- Body of the inlet valve under a bottle-top dispenser's pump; it also carries the tube that reaches into the reagent.
- Heights count from the mouth of the port in the valve block, which faces down.
- Port: thread 12 x 1, 7.4 mm deep. At +9 mm an 11 mm core ends in a cone that closes in at 31° to the horizontal. The joint must seal there without a ring.
- Inside go a ceramic seat, 8 mm across and 5 mm long with a 3 mm bore, a 4 mm ball, and a pressed-in retainer, 8 mm across and 8.6 mm long.
- Tube: 6 mm outside, 5 mm bore, upper end at -8 mm. It is pulled with about 6 N when its length is set.
- A blocked outlet puts 4 bar above the ball.
- An air hole and a return tube leave a radius of 7.8 mm round the axis.
- Water, ethanol, 20% hydrochloric acid; steam at 121 °C.
- 20,000 a year; unscrewed for cleaning.

Liquid runs through this body, so it is PFA, which resists the acid and can be moulded. The sealing edge, the seat's bore and the barb are turned afterwards.

The seal is the rim of a 10 mm nose, which meets the port's cone. The collar below stays 0.6 mm short of the block, so all the tightening force goes to that rim. At 4 bar the thread holds 0.40 × 78.5 = 31 N.

Seat and retainer press into a 7.91 mm bore, 0.09 mm tight. Pressure pushes the seat down onto a shoulder, not out.

The tube goes over a barb with a 5.5 mm crest, 1.1 times its bore, and closes behind it on a 5.09 mm shank.

A 12 mm hexagon takes the spanner. The widest part is the collar, at 14.4 mm, which leaves the air hole open.

The model, in OpenSCAD:

```openscad
// Filling valve. Here z = 0 lies 3 mm below the port's mouth, which is at DECK_LOW.

$fn = 96;

TIGHT = 0.09;
DECK_LOW = 3;
VALVE_THREAD = 12;
FINE_PITCH = 1;
RUN_OUT = 1.6;
INLET_FLOOR = 12;
HEX_AF = 12;
COLLAR = 7.2;
SEAT_D = 8;
SEAT_L = 5;
SEAT_BORE = 3;
INLET_SEAT = 4;
OLIVE_D = 5.5;
OLIVE_LOW = -14;
// where a valve's nose meets the port's cone
NOSE_R = (VALVE_THREAD - FINE_PITCH) / 2 - 0.5;
NOSE_PAST = 0.5 * tan(31);
FILL_BORE = 5;
FILL_TOP = -5;
SHANK = (FILL_BORE + TIGHT) / 2;
OLIVE = [
    [FILL_BORE / 2 - 0.3, OLIVE_LOW],
    [OLIVE_D / 2, OLIVE_LOW + 3],
    [OLIVE_D / 2, OLIVE_LOW + 4],
    [SHANK, OLIVE_LOW + 4.6],
    [SHANK, FILL_TOP]
];  // 1.1 x the bore
eps = 0.01;

// Revolves a half section.
module spin(corners) {
    rotate_extrude() polygon(corners);
}

r = VALVE_THREAD / 2;
top = INLET_FLOOR + NOSE_PAST;
bore = (SEAT_D - TIGHT) / 2;

difference() {
    union() {
        spin(concat([[0, OLIVE_LOW]], OLIVE, [
            [r - 1.5, FILL_TOP],
            [r - 0.5, FILL_TOP + 2],
            [r - 0.5, DECK_LOW - 2],
            [COLLAR, DECK_LOW - 2],
            [COLLAR, DECK_LOW - 0.6],
            [r, DECK_LOW - 0.6],
            [r, top - RUN_OUT - 1.5],
            [NOSE_R, top - RUN_OUT - 0.5],
            [NOSE_R, top],
            [0, top]
        ]));
        translate([0, 0, FILL_TOP + 2])
            rotate(30)
                cylinder(r = HEX_AF / 2 / cos(30), h = DECK_LOW - FILL_TOP - 4, $fn = 6);
    }
    spin([
        [0, OLIVE_LOW - eps],
        [1.25, OLIVE_LOW - eps],
        [1.25, OLIVE_LOW],
        [SEAT_BORE / 2 + 0.2, INLET_SEAT - SEAT_L],
        [bore, INLET_SEAT - SEAT_L],
        [bore, top - 1],
        [bore + 0.2, top],
        [bore + 0.2, top + eps],
        [0, top + eps]
    ]);
}
```
